Needed: the main half of a leg that holds one wheel of a sewer crawler and the gears that drive it. It fits two of the four corners, 240 a year.

Datum: the input axis, at the flat face against the crawler's beam; z runs outward. Seen from outside, the wheel's axis lies 149.25 mm away, down and to the left, 30 degrees off the vertical. Positions are (along that line, toward the crawler's middle).

- Gears, z = 8 to 18: 45 mm across at 0, 54 mm at 46.5 and 97.5, 55.5 mm at 149.25. The middle two turn on 8 mm pins.
- Input hub: 28.96 mm spigot, 4 mm long, three M3 threads on 35 mm.
- Wheel bearing's cap, from the beam side: 37.96 mm spigot, 6 mm long with its own O-ring, three M3 screws on 45 mm.
- Beam: M8 screws at (72, 35) and (100, 35), an 8 mm dowel at (86, 35).
- A flat cover closes the outside at z = 19.

The case is packed with grease and must keep water out. One wheel may carry 330 N, centred at z = 97.

Gears, pins and both spigots must keep their centres, so I mill the case from one piece of 6061-T6. All seats are cut from just two sides.

The gear pocket is a slot 57 mm wide, which clears the largest gear by 0.75 mm. Its floor is 6.5 mm thick. That takes the blind 8 mm pin seats, 4.6 mm deep, and blind M3 threads for the bearing's cap, so neither opens a leak.

Outside the pocket the leg is 88 mm wide. The rim holds an O-ring groove and eight M3 threads for the cover. On the side toward the crawler's middle it also takes the two M8 threads, 11.5 mm deep, and the dowel between them.

The input hub's screws are countersunk in the pocket's floor, below the gear. A second O-ring groove runs round the hub's spigot on the beam side. An M5 hole through the floor serves for filling with grease and for the leak test.

The input hub's seat is 4.2 mm deep, 0.2 mm more than the length of the hub's spigot. With 0.1 mm of tolerance on each, in a seat of just 4 mm the spigot could bottom and hold the hub's flange up to 0.2 mm off the face that its O-ring seals on. The deeper seat leaves 2.3 mm of floor behind it. That floor also stops the hub's outer bearing, so the input shaft gains 0.2 mm of end float; its gear still clears the cover by 0.8 mm.

The part in build123d (millimetres):

```python
"""Mirrored leg.

The origin is on the input axis, 100 mm inward of the brief's datum: the face against the beam is z = 100,
and the cover's is z = 119. y is up. The leg is built down to the right, and mirrored at the end.
"""

import math
from functools import cache
from build123d import *

PITCH = {2: 0.4, 2.5: 0.45, 3: 0.5, 4: 0.7, 5: 0.8, 6: 1, 7: 1, 8: 1.25, 10: 1, 12: 1, 16: 1.5}
CLEAR = {2: 2.4, 2.5: 2.9, 3: 3.4, 4: 4.5, 5: 5.5, 6: 6.6, 8: 9}  # ISO 273 medium
SUNK_HEAD = 2.24  # ISO 10642: head over thread diameter
LEAD_IN = 0.4
GROOVE_W = 2.1
GROOVE_DEEP = 1.15
GROOVE_OFF = 2.1
MODULE = 1.5
LEG_ANGLE = 30  # from the vertical
LEG_TEETH = (28, 34, 34, 35)
LEG_STATIONS = [MODULE / 2 * sum(a + b for a, b in zip(LEG_TEETH[:k], LEG_TEETH[1:])) for k in range(4)]
LEG_L = LEG_STATIONS[-1]
LEG_IN = 100
LEG_FLOOR = 106.5
LEG_SEAM = 119
LEG_CHAMFER = 2.5
LEG_TOE_EDGE, LEG_HEEL_EDGE, LEG_TOP, LEG_HEEL, LEG_TOE, LEG_BOTTOM = 45, -43, 40, -1, -126, -164
LEG_POCKET_R = 28.5
LEG_COVER_SCREWS = [(u, 41) for u in (-15, 36, 122, 160)] + [(u, -39) for u in (-12, 36, 122, 158)]
LEG_BOLTS, LEG_DOWEL, LEG_PLUG = [(72, -35), (100, -35)], (86, -35), (33, 14)
INPUT_BEARINGS = (75, 99)
INPUT_PCD = 35
INPUT_SPIGOT = 29
HUB_SPIGOT = 38
HUB_PCD = 45
HUB_THREAD = 4.3
LEFT = (1, 0, 0)
REAR = (0, 1, 0)
UP = (0, 0, 1)
DOWN = (0, 0, -1)


def at(x, y, z, way=UP, across=None):
    """A place whose z axis points along way."""
    return Plane((x, y, z), across or (REAR if abs(way[0]) == 1 else LEFT), way).location


def polar(r, angle):
    return r * math.cos(math.radians(angle)), r * math.sin(math.radians(angle))


def ring_of(pcd, count, start=0):
    return [polar(pcd / 2, start + 360 * k / count) for k in range(count)]


def outline(*corners):
    """A face through corners (u, v) or (u, v, radius)."""
    with BuildSketch() as shape:
        Polygon(*[c[:2] for c in corners], align=None)
        for u, v, radius in (c for c in corners if len(c) == 3):
            fillet(shape.vertices().sort_by_distance((u, v, 0))[0], radius)
    return shape.sketch


def discs(circles, blend=0):
    """Circles (u, v, radius) run together, their waists blended."""
    with BuildSketch() as shape:
        for u, v, radius in circles:
            with Locations((u, v)):
                Circle(radius)
        if blend:
            on_two = lambda p: sum(abs(math.hypot(p.X - u, p.Y - v) - r) < 1e-4 for u, v, r in circles) > 1
            fillet(shape.vertices().filter_by(on_two), blend)
    return shape.sketch


def grown(shape, amount):
    """An outline of lines and arcs, moved outward."""
    edges = [e for e in shape.face().outer_wire().offset_2d(amount).edges() if e.length > 0.001]
    with BuildSketch() as larger:
        make_face([e if e.geom_type in (GeomType.LINE, GeomType.CIRCLE) else Edge.make_three_point_arc(e @ 0, e @ 0.5, e @ 1) for e in edges])
    return larger.sketch


def slab(shape, axis, start, end, mode=Mode.ADD):
    """Extrudes a sketch between two stations of an axis; its coordinates are the other two, in their order."""
    plane, sense = {"x": (Plane.YZ, 1), "y": (Plane.XZ, -1), "z": (Plane.XY, 1)}[axis]
    extrude(plane.offset(sense * start) * shape, end - start, dir=plane.z_dir * sense, mode=mode)


def pocket(shape, axis, start, end):
    slab(shape, axis, start, end, Mode.SUBTRACT)


def seal_groove(opening):
    return grown(opening, GROOVE_OFF + GROOVE_W / 2) - grown(opening, GROOVE_OFF - GROOVE_W / 2)


def end_edges(part, axis, end):
    """The outer edges of the first (0) or last (-1) face along an axis."""
    return part.faces().filter_by(axis).sort_by(axis)[end].outer_wire().edges()


@cache
def turned(*rows):
    """A solid about z through rows (diameter, z) or (diameter, z, chamfer)."""
    corners, points = [Vector(row[0] / 2, row[1]) for row in rows], []
    for k, (row, here) in enumerate(zip(rows, corners)):
        beside = (corners[k - 1], corners[(k + 1) % len(rows)])
        points += [here + (p - here).normalized() * row[2] for p in beside] if len(row) == 3 else [here]
    with BuildPart() as body:
        with BuildSketch(Plane.XZ):
            Polygon(*points, align=None)
        revolve(axis=Axis.Z)
    return body.part


def bore(places, *rows):
    """Cuts a hole of rows (diameter, depth) down from each place."""
    tool = turned((0, -rows[0][1]), *[(d, -depth) for d, depth in rows], (0, -rows[-1][1]))
    with Locations(*places):
        add(tool, mode=Mode.SUBTRACT)


def drilled(places, d, depth):
    bore(places, (d, 0), (d, depth))


def tapped(places, m, depth):
    """A blind thread, with its core hole two pitches deeper."""
    bore(places, (m, 0), (m, depth), (m - PITCH[m], depth), (m - PITCH[m], depth + 2 * PITCH[m]))


def countersunk(places, m, depth):
    bore(places, (SUNK_HEAD * m, 0), (CLEAR[m], (SUNK_HEAD * m - CLEAR[m]) / 2), (CLEAR[m], depth))


def seat(places, d, depth, lead=LEAD_IN):
    """An H7 bore with a lead-in."""
    bore(places, (d + 2 * lead, 0), (d, lead), (d, depth))


def on_leg(down, across=0):
    """A point of the leg from the input axis, before mirroring, as x and y; across counts away from the crawler's middle, so the brief's 35 is -35 here."""
    sin, cos = polar(1, 90 - LEG_ANGLE)
    return down * sin + across * cos, across * sin - down * cos


def leg_outline():
    sin, cos = polar(1, 90 - LEG_ANGLE)
    on_edge = lambda across, up: ((across - up * sin) / cos, up)
    heel, toe = on_edge(LEG_HEEL_EDGE, LEG_HEEL), on_edge(LEG_TOE_EDGE, LEG_TOE)
    return outline((*on_edge(LEG_TOE_EDGE, LEG_TOP), 4), (heel[0] + LEG_TOP - LEG_HEEL, LEG_TOP, 30), (*heel, 4),
                   (*on_edge(LEG_HEEL_EDGE, LEG_BOTTOM), 4), (toe[0] + LEG_BOTTOM - LEG_TOE, LEG_BOTTOM, 30), (*toe, 4))


def leg_opening():
    with BuildSketch() as shape:
        with Locations(on_leg(LEG_L / 2)):
            SlotCenterToCenter(LEG_L, 2 * LEG_POCKET_R, rotation=LEG_ANGLE - 90)
    return shape.sketch


def input_opening():
    return discs([(0, 0, 18.9)])


def hub_screws():
    return [(on_leg(LEG_L)[0] + u, on_leg(LEG_L)[1] + v) for u, v in ring_of(HUB_PCD, 3, 90)]


@cache
def make_leg():
    with BuildPart() as leg:
        slab(leg_outline(), "z", LEG_IN, LEG_SEAM)
        chamfer(end_edges(leg, Axis.Z, 0), LEG_CHAMFER)
        pocket(leg_opening(), "z", LEG_FLOOR, LEG_SEAM)
        pocket(seal_groove(leg_opening()), "z", LEG_SEAM - GROOVE_DEEP, LEG_SEAM)
        seat([at(0, 0, LEG_IN, DOWN)], INPUT_SPIGOT, INPUT_BEARINGS[1] + 5 - LEG_IN + 0.2)  # deeper than the hub's spigot is long, so that its flange seats
        drilled([at(0, 0, LEG_FLOOR)], 23, LEG_FLOOR - LEG_IN)
        countersunk([at(u, v, LEG_FLOOR) for u, v in ring_of(INPUT_PCD, 3, 90)], 3, LEG_FLOOR - LEG_IN)
        seat([at(*on_leg(u), LEG_FLOOR) for u in LEG_STATIONS[1:3]], 8, 4.6)
        seat([at(*on_leg(LEG_L), LEG_IN, DOWN)], HUB_SPIGOT, LEG_FLOOR - LEG_IN)
        tapped([at(u, v, LEG_IN, DOWN) for u, v in hub_screws()], 3, HUB_THREAD)
        pocket(seal_groove(input_opening()), "z", LEG_IN, LEG_IN + GROOVE_DEEP)
        tapped([at(*on_leg(*p), LEG_SEAM) for p in LEG_COVER_SCREWS], 3, 8.5)
        tapped([at(*on_leg(*p), LEG_IN, DOWN) for p in LEG_BOLTS], 8, 11.5)
        seat([at(*on_leg(*LEG_DOWEL), LEG_IN, DOWN)], 8, 8.6)
        drilled([at(*on_leg(*LEG_PLUG), LEG_IN, DOWN)], 5, LEG_FLOOR - LEG_IN)  # for grease, and for the leak test
    return leg.part


part = make_leg()

with BuildPart() as other:
    add(part.mirror(Plane.YZ))

result = other.part
```
